Ten places in a folding tool need a thin bearing between steel faces that turn against each other. Eight are on the main pivots, on both faces of each long blade; two are between short tools at the tails. One part should serve all of them, which makes 5,000,000 a year.

The datum is the pivot's axis. The pins are 4.4 mm thick, and each gap is 0.3 mm. On the main pivots, a lock leaf and a wire peg come within 5.1 mm of the axis. At the tails, a lock bar crosses the whole stack and comes within 4.3 mm of the axis.

The joint is pinched just enough to remove side play, and one blade must not drag its neighbour along. Movement is slow and by hand. Oil is rare, and sweat and grit get in.

The faces on both sides are hardened stainless, which galls when it rubs on itself. Phosphor bronze runs well against it with little oil and does not rust, so it is the natural choice.

The lock bar sets the outside diameter. It comes within 4.3 mm of the axis, so a radius of 4.2 mm clears it by 0.1 mm, as much as the washer can shift on its pin. That also leaves 0.9 mm to the leaf and the peg at the main pivots, and one size fits all ten places.

The hole is 4.6 mm, 0.1 mm clear all round the pin, so the washer drops on easily and stays centred. The thickness is the gap, 0.3 mm. A plain flat ring can be blanked from strip in one stroke, which five million a year demands, and tumbling takes off the burr that would otherwise score the blades.

The part in FreeCAD (millimetres):

```python
"""Washer."""

import FreeCAD as App
import Part
from FreeCAD import Vector

WASHER_D, WASHER_HOLE, WASHER_T = 8.4, 4.6, 0.3

disc = Part.makeCylinder(WASHER_D / 2, WASHER_T)
hole = Part.makeCylinder(WASHER_HOLE / 2, WASHER_T + 2, Vector(0, 0, -1))

result = disc.cut(hole)
Part.show(result)
```
